- Joins a front and a rear chair leg near the floor, and carries one end of a cross member that ties both sides of the chair together.
- Positions are measured along this part from the front leg's axis. The rear leg's axis is 359 mm away.
- Both legs are 40 mm thick here, with 14 mm round sockets that end about 4 mm past their axes.
- The cross member arrives level, 54 mm behind the front leg's axis and 8° off square. Its end is 13.9 mm round and reaches 4 mm past this part's axis.
- When the chair racks, each end bends by an estimated 13 Nm at most.
- 240 a year: 120 for each side of the chair.

Three round joints make this a turned part, walnut, 367 mm long, with one socket bored afterwards.

The end tenons are 13.9 mm thick, for 0.1 mm of glue play, and chamfered. They sit 24 mm deep in the legs: 13 Nm / 264 mm³ = 49 MPa, about half of walnut's strength.

The rod between is 19 to 21 mm thick. A 14 mm bore there would leave only 2.5 to 3.5 mm of wood on each side. So the rod swells to 33 mm around the cross member, which then sits 20 mm deep with about 12 mm of wood behind it.

The socket is bored 8° off square, in the plane through the rod's axis. Turned over, the same piece therefore fits the other side of the chair, and one setup serves all 240.

CAD program (FreeCAD, mm):

```python
"""Lower side stretcher.

The origin is at the middle of its length. z runs forward along it, with the front leg's axis at z = 179.5, and x points out of the chair.
"""

from math import cos, hypot, radians, sin, sqrt, tan

import FreeCAD as App
import Part
from FreeCAD import Vector

REAR_FOOT_X, SPAN = 168, 363  # rear foot from the centre line; foot to foot along a side
FLARE, SPLAY, RAKE = 8, 1, 1.2  # degrees: side in plan, side leaning in, legs leaning toward each other
LOW_SIDE_Z = 104
CROSS_SETBACK = 54  # cross stretcher behind the front legs
PLAY, END_PLAY = 0.1, 0.2  # glue lines
SOCKET, SPIGOT, PAST = 14, 27, 4  # round tenons: diameter, length, reach past the leg's axis
ROD_MIDDLE = 9.5
SWELL = 13.5

LENGTH = round(SPAN - 2 * LOW_SIDE_Z * tan(radians(RAKE)) + 2 * PAST)
SWELL_AT = LENGTH / 2 - PAST - CROSS_SETBACK

# The cross stretcher runs from side to side, off square to this one by the flare angle
flare = radians(FLARE)
swell_x = (REAR_FOOT_X - LOW_SIDE_Z * sin(radians(SPLAY)) * cos(flare)
           + (SPAN / 2 + SWELL_AT) * sin(flare))
CROSS_LENGTH = round(2 * (swell_x + PAST))
socket_past = CROSS_LENGTH / 2 + END_PLAY - swell_x  # socket floor beyond this stretcher's axis


def arc_middle(start, end, radius):
    """The middle of an arc up the profile: bulging outward, or hollow if the radius is negative."""
    dr, dz = end.x - start.x, end.z - start.z
    chord = hypot(dr, dz)
    rise = abs(radius) - sqrt(radius**2 - chord**2 / 4)
    if radius < 0:
        rise = -rise
    return Vector((start.x + end.x) / 2 + rise * dz / chord, 0, (start.z + end.z) / 2 - rise * dr / chord)


# The half section: a chamfered round tenon at each end of the middle
radius, end = (SOCKET - PLAY) / 2, LENGTH / 2
rod_end = Vector(ROD_MIDDLE + 1, 0, SWELL_AT - 45)
swell_start = Vector(SWELL, 0, SWELL_AT - 20)
swell_end = Vector(SWELL - 2, 0, SWELL_AT + 27)

rear = Part.makePolygon([
    Vector(0, 0, -end),
    Vector(radius - 1, 0, -end),
    Vector(radius, 0, 1 - end),
    Vector(radius, 0, SPIGOT - end),
    Vector(ROD_MIDDLE, 0, SPIGOT + 4 - end),
    rod_end,
])
hollow = Part.Arc(rod_end, arc_middle(rod_end, swell_start, -80), swell_start).toShape()
swell = Part.Arc(swell_start, arc_middle(swell_start, swell_end, 72), swell_end).toShape()
front = Part.makePolygon([
    swell_end,
    Vector(radius, 0, end - SPIGOT),
    Vector(radius, 0, end - 1),
    Vector(radius - 1, 0, end),
    Vector(0, 0, end),
    Vector(0, 0, -end),
])
section = Part.Face(Part.Wire(rear.Edges + [hollow, swell] + front.Edges))
stretcher = section.revolve(Vector(0, 0, 0), Vector(0, 0, 1), 360)

# Socket for the cross stretcher, bored from its floor inward
socket_floor = Vector(socket_past * cos(flare), 0, SWELL_AT + socket_past * sin(flare))
bore = Part.makeCylinder(SOCKET / 2, SPIGOT + 3, socket_floor, Vector(-cos(flare), 0, -sin(flare)))

result = stretcher.cut(bore)
Part.show(result)
```
